A window cleaning robot is taken off the glass by its handle. This part is what the hand pulls: it rises 4 mm and so opens a vent valve. Heights are from the deck that it rests on, 101.8 × 45.8 mm.

- Two guides stand on the long centre line, 31 mm either side of the middle. Their bores narrow from 7.3 mm at 6 mm above the deck to 6.9 mm at 14.5 mm below it. Their tops are 10.7 mm across. They are ABS, greased with silicone.
- A steel stop plate hangs from the part by a 2.9 mm thread-forming screw under each guide. Its upper face is 18.5 mm below the deck at rest.
- A domed cap, 101.2 × 46.7 mm with bowed long sides, closes the top. The foot of its skirt stands 2 mm above the deck.
- An upright cord sleeve, 11 mm across, stands beside one end, on the long centre line and 59.5 mm from the middle. A 12 mm bead rings it from 2.5 to 4.5 mm above the deck.
- Fingers must find a hold all round.
- Pull: 60 N upward. Wet hands, detergent.
- 100,000 a year.

The part has to slide without jamming and give fingers an edge. I mould it in ABS as a shallow tray, 107 × 52.5 mm, which overhangs the deck by about 3 mm. It is widest 6 mm up and the mould parts there, so the 10° undercut for the fingers needs no slide. One end clears the cord sleeve's bead by 0.26 mm, and fingers reach the edge on both sides of it.

Two posts run down the guides. They taper from 7 to 6.5 mm, like the bores, which keeps about 0.3 mm of play along the whole 20.5 mm. They need the grease: pulled at one end, 53.5 mm from the middle, the part jams above a friction of 20.5 / (2 × 53.5) = 0.19. Dry ABS on ABS has more, greased about 0.1. They hang from raised hats in the tray's floor, since the guides' tops stand 6 mm above the deck and need room there.

Each post is cored from above against sink marks and has a 2.3 mm screw hole from below. At 60 N a post carries 30 N on some 25 mm², about 1 MPa. A 2.7 mm rim surrounds the cap's skirt, and the 2 mm floor carries its foot.

CAD program (CadQuery, mm):

```python
"""Handle grip. Z points up, and the deck that it rests on lies at Z = 88."""

import math
import cadquery as cq

THIN = 2
DRAFT, DEEP_DRAFT = 1, 0.6
LEAD_IN = 0.4
PILOT = 2.3
DECK_Z = 88
GRIP_L, GRIP_W, GRIP_BOW, GRIP_R, GRIP_WAIST_Z, GRIP_UNDERCUT = 107, 52.5, 2.8, 13, 94, 10
TOP_Z, CROWN_R, GRIP_RIM, CAP_PROUD = 100, 600, 2.7, 1
GRIP_POSTS = [(0, 31), (0, -31)]
POST_D = 7
HAT_ZS = (94.4, 96)
POST_CORE = (3.8, 10.2)
YOKE_Z = 69.5


def tan(degrees):
    return math.tan(math.radians(degrees))


def peg(spots, d, z0, z1, draft=DRAFT):
    """Round bosses or cored holes, d across at z0 and narrowing toward z1."""
    high = abs(z1 - z0)
    cone = cq.Solid.makeCone(
        d / 2,
        d / 2 - high * tan(draft),
        high,
        dir=cq.Vector(0, 0, 1 if z1 > z0 else -1),
    )
    return cq.Workplane("XY", origin=(0, 0, z0)).pushPoints(spots).eachpoint(lambda loc: cone.moved(loc))


def cored_hole(spots, d, z0, z1):
    """Holes with draft, d across at their mouth at z0, and with a lead-in."""
    lead_in = peg(spots, d + 2 * LEAD_IN, z0, z0 + math.copysign(LEAD_IN + 0.1, z1 - z0), 45)
    return peg(spots, d, z0, z1, DEEP_DRAFT).union(lead_in)


def stand(outline, z0, z1, draft=DRAFT):
    """Walls, ribs or pockets: the outline at z0, narrowing toward z1."""
    prism = cq.Workplane("XY").placeSketch(outline).extrude(abs(z1 - z0), taper=draft)
    return (prism if z1 > z0 else prism.mirror("XY")).translate((0, 0, z0))


def barrel(inset=0):
    """The grip's outline, with bowed sides."""
    x, y = GRIP_W / 2 - inset, GRIP_L / 2 - inset
    return (
        cq.Sketch()
        .arc((x - GRIP_BOW, -y), (x, 0), (x - GRIP_BOW, y))
        .segment((x - GRIP_BOW, y), (GRIP_BOW - x, y))
        .arc((GRIP_BOW - x, y), (-x, 0), (GRIP_BOW - x, -y))
        .segment((GRIP_BOW - x, -y), (x - GRIP_BOW, -y))
        .assemble()
        .vertices()
        .fillet(GRIP_R - inset)
        .reset()
    )


def crown(top):
    """The ball that trims the piece to the handle's shallow dome."""
    return (
        cq.Workplane("XY")
        .sphere(CROWN_R)
        .rotate((0, 0, 0), (0, 0, 1), 90)
        .rotate((0, 0, 0), (0, 1, 0), 90)
        .translate((0, 0, top - CROWN_R))
    )


grip = (
    stand(barrel(), GRIP_WAIST_Z, TOP_Z, draft=3)
    .intersect(crown(TOP_Z - CAP_PROUD))
    .faces(">Z")
    .edges()
    .fillet(1.8)
)
grip = (
    grip.union(stand(barrel(), GRIP_WAIST_Z, DECK_Z, draft=GRIP_UNDERCUT))
    .cut(stand(barrel(GRIP_RIM), TOP_Z, DECK_Z + THIN, DEEP_DRAFT))
    .union(peg(GRIP_POSTS, POST_D + 8, DECK_Z + THIN, HAT_ZS[1]))  # the posts hang in hats, which take the top of their guides
    .cut(peg(GRIP_POSTS, POST_D + 4.8, DECK_Z, HAT_ZS[0]))
    .union(peg(GRIP_POSTS, POST_D, HAT_ZS[0], YOKE_Z, draft=DEEP_DRAFT))
    .cut(peg(GRIP_POSTS, POST_CORE[0], HAT_ZS[1], YOKE_Z + POST_CORE[1], DEEP_DRAFT))
    .cut(cored_hole(GRIP_POSTS, PILOT, YOKE_Z, YOKE_Z + POST_CORE[1] - 1.2))
)

result = grip
```
